The plate that heats or cools a tube block in a shaker, 8 to 100 °C. Datum: centre; mm.

- Below: two 40 × 40 modules at x = ±22, clamped against a sink 4 mm down. The sink has M3 threads at (±22, ±27), each with a 5 mm locating seat; the screws sit in insulating bushes of 4.95, flange 7 × 1.
- Above: the tube block, flat, 97 × 70 in contact, covering those screws. Its M4 screws at (±37.5, ±23.25) reach 5.8 mm down.
- A tray floor lies round the block, open over 99 × 71.5, with M3 screws at (±56, ±25). An O-ring, 1.5 thick and 344 round, seals it.
- A probe 3 × 30 must read the middle; a cut-out 7.8 × 3.8 × 20 sits near one end. Leads leave at the front.
- Room: 121 × 81.
- Side load: 82 N. Wiped with ethanol. 2,000 a year.

Heat must spread from two 40 mm squares to the whole block, so the plate is aluminium, 119 × 79 × 8 mm, milled and skimmed flat on both faces.

The thickness comes from the screws. Bush flange, washers and an M3 head need 5.5 mm under the block; a 7.5 mm counterbore 6 mm deep hides them and leaves 2 mm of metal to clamp. The 5 mm holes below it fit the bushes, which also locate the plate on the sink. The block's M4 threads get their 5.8 mm.

Both sensors lie in slots from below that miss the modules. The probe's, 3.2 mm wide, runs in the 4 mm between them and ends just past the middle. The cut-out's, 8 mm wide and 4 deep, lies at x = 48. Both open at the front edge.

The O-ring's groove follows a 103 × 75 mm line, outside the tray's opening and inside its screws. At 1.15 mm deep it squeezes the ring by 23%.

The model, in OpenSCAD:

```openscad
// Platen.

$fn = 96;
eps = 0.01;

CORD_GROOVE_W = 2;
PELTIER_X = 22;
PLATEN_W = 119;
PLATEN_D = 79;
PLATEN_T = 8;
PLATEN_R = 3;
COUNTERBORE = [7.5, 6];
BUSH_D = 5;
SEAL = [103, 75, 5];  // the middle line of the tray's O-ring
SEAL_DEPTH = 1.15;
STACK_HOLES = four(PELTIER_X, 27);
TRAY_HOLES = four(56, 25);
SENSOR_SLOT = [0, 6, 3.2, 3.2];  // x, rear end, width, depth
CUTOUT_SLOT = [48, -2, 8, 4];
PITCH_X = 15;
PITCH_Y = 15.5;
BLOCK_HOLES = four(2.5 * PITCH_X, 1.5 * PITCH_Y);

function four(x, y) = [for (j = [-1, 1], i = [-1, 1]) [i * x, j * y]];

module rounded_rectangle(w, d, r) {
    offset(r = r)
        square([w - 2 * r, d - 2 * r], center = true);
}

// runs out through the front edge
module slot(x, end, width, depth) {
    translate([x, end - PLATEN_D / 2, -eps])
        linear_extrude(depth + eps)
            hull()
                for (side = [-1, 1])
                    translate([0, side * (PLATEN_D - width) / 2])
                        circle(d = width);
}

module cord_groove() {
    translate([0, 0, PLATEN_T - SEAL_DEPTH])
        linear_extrude(SEAL_DEPTH + eps)
            difference() {
                rounded_rectangle(SEAL[0] + CORD_GROOVE_W, SEAL[1] + CORD_GROOVE_W,
                                  SEAL[2] + CORD_GROOVE_W / 2);
                rounded_rectangle(SEAL[0] - CORD_GROOVE_W, SEAL[1] - CORD_GROOVE_W,
                                  SEAL[2] - CORD_GROOVE_W / 2);
            }
}

module holes(places, r) {
    for (p = places)
        translate([p[0], p[1], -eps])
            cylinder(r = r, h = PLATEN_T + 2 * eps);
}

module platen() {
    difference() {
        linear_extrude(PLATEN_T)
            rounded_rectangle(PLATEN_W, PLATEN_D, PLATEN_R);

        for (s = [SENSOR_SLOT, CUTOUT_SLOT])
            slot(s[0], s[1], s[2], s[3]);

        cord_groove();

        holes(BLOCK_HOLES, 2);
        holes(TRAY_HOLES, 1.5);
        holes(STACK_HOLES, BUSH_D / 2);
        for (p = STACK_HOLES)
            translate([p[0], p[1], PLATEN_T - COUNTERBORE[1]])
                cylinder(d = COUNTERBORE[0], h = COUNTERBORE[1] + eps);
    }
}

platen();
```
